Moving block of a lift-and-swing unit for a disc-handling arm. 400 are needed a year.

- Datum: the arm column's axis, and the swing servo's flange face at z = 0; z points up.
- Guides: two 16 mm shafts at x ±56, y 0, with ball bushes 28 mm across and 70 mm long.
- Lift: ball nut at x 0, y 68; body 24 mm, flange below z = 0 with four M4 threads on a 32 mm circle.
- Servo from below: 50 mm pilot, 3 mm high; four M5 screws on a 70 mm circle.
- Two set screws lock column to servo shaft at z 12 and 21, and are tightened from the front.
- Column bearing above: 25 × 41 × 8 mm. Its cap has four M4 screws on a 52 mm circle. A circlip under it reaches 16.4 mm from the axis.
- Stroke 30 mm; raised, the deck is at z 60.
- Loads: lift 360 N rated, 1,050 N at peak; swing 24 N m rated, 70 N m at peak.

Four bores must stay parallel while the ball nut pushes 68 mm away from the guides. At the 1,050 N peak that is 71 N m of tilt, which the two long bushes share. A single block, milled from 40 mm 6061 and anodised, holds all the seats without joints.

The bush bores are 28.03 mm, which leaves a gap for retaining compound; the bushes set in a jig that keeps the shafts parallel. The bearing sits in a 40.99 mm seat, 8 mm deep. Below it the bore narrows to 36 mm: a 2.5 mm shoulder for the outer ring, and 1.6 mm of room round the circlip.

The servo's recess is 50.4 mm wide. That is loose on purpose, because the column centres the servo and a tight pilot would fight it. Two 6 mm holes from the front lead to the set screws.

In plan the block tapers towards the ball nut, with 10 mm corner radii. Chamfers lead the bushes, bearing and nut into their seats.

The part in CadQuery (millimetres):

```python
"""Carriage."""

import math
import cadquery as cq


def polar(r, angle, about=(0, 0)):
    return about[0] + r * math.cos(math.radians(angle)), about[1] + r * math.sin(math.radians(angle))


def circle_of(r, count, first=0, about=(0, 0)):
    return [polar(r, first + k * 360 / count, about) for k in range(count)]


GUIDES = [(-56, 0), (56, 0)]
BUSH_D = 28
CARRIAGE_T = 40
SCREW_AT = (0, 68)
NUT_D = 24
NUT_SCREWS = circle_of(16, 4, 45)
SET_ON_FLAT = (12, 21)  # two set screws on a servo shaft, from its flange
ROLLER = (25, 41, 8)
BEARING_CAP_SCREWS = circle_of(26, 4, 45)
PRESS = 0.01  # interference of the bearing seats, k5 and N7
BIG = (60, 10, 50, circle_of(35, 4, 45), 14, 30)
PITCHES = {3: 0.5, 4: 0.7, 5: 0.8, 6: 1, 8: 1.25, 10: 1.5, 12: 1.75, 16: 2, 22: 1.5}
CLEAR = {3: 3.4, 4: 4.5, 5: 5.5, 6: 6.6, 8: 9, 10: 11}
LEAD_IN = 0.5


def tapped(body, size, depth, points):
    """Blind threads, with the core hole two pitches deeper."""
    core = round(size - PITCHES[size], 1)
    return (
        body.pushPoints(points)
        .hole(size, depth)
        .pushPoints(points)
        .hole(core, depth + 2 * PITCHES[size])
    )


carriage = (
    cq.Workplane("XY")
    .polyline([(-76, -18), (-38, -34), (38, -34), (76, -18), (76, 18), (22, 90), (-22, 90), (-76, 18)])
    .close()
    .extrude(CARRIAGE_T)
    .edges("|Z")
    .fillet(10)
)

# guide bushes and bearing seat, from the top
carriage = (
    carriage.faces(">Z")
    .workplane(origin=(0, 0, CARRIAGE_T))
    .pushPoints(GUIDES)
    .cskHole(BUSH_D + 0.03, BUSH_D + 2 * LEAD_IN, 90)
    .pushPoints([(0, 0)])
    .hole(ROLLER[1] - 5)
    .pushPoints([(0, 0)])
    .cskHole(ROLLER[1] - PRESS, ROLLER[1] + 2 * LEAD_IN, 90, depth=ROLLER[2])
)
carriage = tapped(carriage, 4, 9, BEARING_CAP_SCREWS)

# servo flange, from below
carriage = (
    carriage.faces("<Z")
    .workplane(origin=(0, 0, 0))
    .pushPoints([(0, 0)])
    .hole(BIG[2] + 0.4, 3.5)  # the servo finds its place by the column
)
carriage = tapped(carriage, 5, 12, BIG[3])

# screw nut, from below
carriage = (
    carriage.faces("<Z")
    .workplane(origin=(*SCREW_AT, 0))
    .pushPoints([(0, 0)])
    .cskHole(NUT_D, NUT_D + 2 * LEAD_IN, 90)
    .pushPoints(NUT_SCREWS)
    .hole(CLEAR[4])
)

# ways to the column's set screws
ways = cq.Workplane("XZ").pushPoints([(0, z) for z in SET_ON_FLAT]).circle(6 / 2).extrude(34)

result = carriage.cut(ways)
```
